Householders pull this cover off a robot purifier by hand to reach the filter, and 510 m³/h of air enters through it. Heights are from the ground and plan sizes from the robot's axis, rear at +y: the outer skin is an arc of 1,280 mm radius, 187.5 mm out at a height of 290, from 150 up to 632, then flares into a lip that ends at 640 round the air outlet's rim of 137.4 mm radius, and meets a front half at y = 0. Inside are steel-backed magnets facing rearward at (±140, 83), at heights of 194 and 384, a ledge level at 153, a filter of 125 mm radius between 176 and 406, a flange at 412 that shuts the filter's room off from the room above, and a safety switch whose plunger must be held at (−60, 158), 426 up. A 12 mm test finger must not get in; 20,000 a year, unpainted.

The air decides the face. Thirty-nine rows of slots at 7 mm pitch, over 66° to each side, give about 37,000 mm², measured square to y. About 33,000 of it lies below the flange and feeds the filter, so air enters at 4.3 m/s with a dynamic head of only 11 Pa. Each slot is under 4 mm high, which keeps the test finger out. Bars 5 mm wide between the slots hold the rows together.

ABS 3 mm thick, coloured in the moulding, gives the finished skin. The slots are cut along y with draft, so both mould halves shut off in them and no slides are needed.

Four hollow posts hold 8 × 3 mm magnets opposite those on the frame; the cover pulls straight off without a catch. Two ledges rest on the floor inside and take its weight, so the magnets needn't.

Two more posts end 0.5 mm from the filter and keep it in place. A small cross rib presses the switch. Slots are left out wherever a post has its root.

The model, in FreeCAD:

```python
"""Rear cover. The filter door and air inlet: four magnet posts, two posts that keep the filter in, two ledges, and a cross rib for the door switch"""

import math
import FreeCAD as App
import Part
from FreeCAD import Vector

BELLY_R, BELLY_Z, SKIN_ARC = 187.5, 290, 1280  # the outer skin's arc
WAIST_Z = 150
RIM_Z = 632
TOP_Z = 640
LIP_R, LIP_Z = 141.3, 638  # above RIM_Z the barrel flares into a lip
SHELL = 3
SEAM = 0.5
DRAFT = 0.6
VENT_Z, VENT_H, VENT_PITCH, VENT_ROWS, VENT_SPAN, VENT_COLUMNS, VENT_BAR = 168, 3.6, 7, 39, 66, 10, 5
DECK_Z = 153
REAR_POST = (140, 77)
SHELL_SCREW_ZS = (194, 384)
FILTER_R = 125
FILTER_Z = 176
FILTER_H = 230
DOOR_SWITCH = (-60, 150)
SWITCH_SEAT = 423
PLUNGER_TIP = 8
MAGNET_H = 6
SIDES = (1, -1)


def sin(angle):
    return math.sin(math.radians(angle))


def cos(angle):
    return math.cos(math.radians(angle))


def skin(z, inset=0):
    """The body's radius at height z, inset under its surface."""
    return BELLY_R - SKIN_ARC + math.sqrt((SKIN_ARC - inset) ** 2 - (z - BELLY_Z) ** 2)


def skin_arc(z0, z1, inset=0):
    return [(skin(z, inset), z) for z in (z0, (z0 + z1) / 2, z1)]


def outline(*items):
    """A face in the xz plane through corners (radius, z); a list of three points is an arc."""
    runs = [[Vector(r, 0, z) for r, z in (item if isinstance(item, list) else [item])] for item in items]
    edges = []
    for run, following in zip(runs, runs[1:] + runs[:1]):
        if len(run) == 3:
            edges.append(Part.Arc(*run).toShape())
        if (run[-1] - following[0]).Length > 1e-6:
            edges.append(Part.makeLine(run[-1], following[0]))
    return Part.Face(Part.Wire(edges))


def turned(*items):
    """The solid that an outline of (radius, z) sweeps about z, through the rear half."""
    return outline(*items).revolve(Vector(0, 0, 0), Vector(0, 0, 1), 180)


def prism(w, h, at, root, tip):
    """A block round at (x, z), w by h at y = root, which narrows by the draft on its way in to y = tip."""
    x, z = at
    shrink = (root - tip) * math.tan(math.radians(DRAFT))
    return Part.makeWedge(x - w / 2 + shrink, tip, z - h / 2 + shrink, z - h / 2, x - w / 2,
                          x + w / 2 - shrink, root, z + h / 2 - shrink, z + h / 2, x + w / 2)


def peg(d, spot, root, tip):
    """A pin along y of diameter d at its tip, which grows toward its root by the draft."""
    grow = abs(tip - root) * math.tan(math.radians(DRAFT))
    return Part.makeCone(d / 2 + grow, d / 2, abs(tip - root), Vector(spot[0], root, spot[1]), Vector(0, tip - root, 0))


def wall(w, h, at, root, tip):
    """A drafted rib, w by h at its tip."""
    grow = 2 * (root - tip) * math.tan(math.radians(DRAFT))
    return prism(w + grow, h + grow, at, root, tip)


def body_of(z0, z1, inset=0):
    """The rear half of the skin as a solid."""
    return turned((0, z0), skin_arc(z0, z1, inset), (0, z1))


BARREL_Z, LIP_LAND = (WAIST_Z + SEAM, TOP_Z), LIP_R - 1.8


def half_barrel():
    """The rear half of the barrel, with its flared lip."""
    low, neck, root = BARREL_Z[0], skin(RIM_Z), (LIP_R - 0.1, LIP_Z - 0.6)
    lip = [
        [(neck, RIM_Z), (neck - 0.3, (RIM_Z + root[1]) / 2), root],
        [root, (LIP_R - 0.3, TOP_Z - 0.8), (LIP_LAND + 0.4, TOP_Z)],
        (LIP_LAND - 0.4, TOP_Z),
        (skin(RIM_Z, SHELL), TOP_Z - 0.6),
    ]
    shell = turned((skin(low) - 0.8, low), skin_arc(low, RIM_Z), *lip, skin_arc(RIM_Z, low + 0.03, SHELL))
    return shell.cut(Part.makeBox(400, SEAM, TOP_Z, Vector(-200, -SEAM / 2, 0)))


MAGNET_SPOTS = [(s * REAR_POST[0], z) for s in SIDES for z in SHELL_SCREW_ZS]
KEEPER_SPOTS = [(0, FILTER_Z + 5), (0, FILTER_Z + FILTER_H - 5)]
MAGNET_Y, SWITCH_Z = REAR_POST[1] + MAGNET_H, SWITCH_SEAT + 3.2


def inlet_slots():
    """Drafted slots in rows round the rear cover, about 37,000 mm2 in all, square to y; none lies at the root of a post."""
    slots, step, posts = [], 2 * VENT_SPAN / VENT_COLUMNS, MAGNET_SPOTS + KEEPER_SPOTS + [(DOOR_SWITCH[0], SWITCH_Z)]
    for z in [VENT_Z + VENT_PITCH * row for row in range(VENT_ROWS)]:
        half_bar = math.degrees(VENT_BAR / 2 / skin(z))
        for start in [step * column - VENT_SPAN for column in range(VENT_COLUMNS)]:
            (x0, y0), (x1, y1) = [(skin(z, SHELL / 2) * sin(a), skin(z, SHELL / 2) * cos(a)) for a in (start + half_bar, start + step - half_bar)]
            if not any(x0 - 7.5 < x < x1 + 7.5 and abs(z - level) < 7.5 + VENT_H / 2 for x, level in posts):
                slots.append(prism(x1 - x0, VENT_H + 0.3, ((x0 + x1) / 2, z), max(y0, y1) + 6, min(y0, y1) - 7))
    return slots


inside, room = [body_of(*BARREL_Z, inset) for inset in (1.5, SHELL - 0.4)]

solids = [peg(11.5, spot, 190, MAGNET_Y) for spot in MAGNET_SPOTS]
solids += [peg(10, spot, 190, FILTER_R + 0.5) for spot in KEEPER_SPOTS]
blades = [wall(w, h, (DOOR_SWITCH[0], SWITCH_Z), 190, DOOR_SWITCH[1] + PLUNGER_TIP) for w, h in ((9, 1.6), (1.6, 9))]
solids.append(blades[0].fuse(blades[1]).removeSplitter())
solids += [wall(15, 2, (s * 62.5, DECK_Z + 1.3), 180, 156) for s in SIDES]
part = half_barrel().fuse([piece.common(inside) for piece in solids]).removeSplitter()

cores = [peg(5.2, spot, MAGNET_Y - 0.01, 190) for spot in MAGNET_SPOTS]
cores += [peg(5.2, spot, FILTER_R + 0.5 - 0.01, 190) for spot in KEEPER_SPOTS]
part = part.cut([core.common(room) for core in cores])
part = part.cut([Part.makeCylinder(8.05 / 2, 3, Vector(x, MAGNET_Y, z), Vector(0, 1, 0)) for x, z in MAGNET_SPOTS])
part = part.cut(inlet_slots())

result = part
Part.show(result)
```
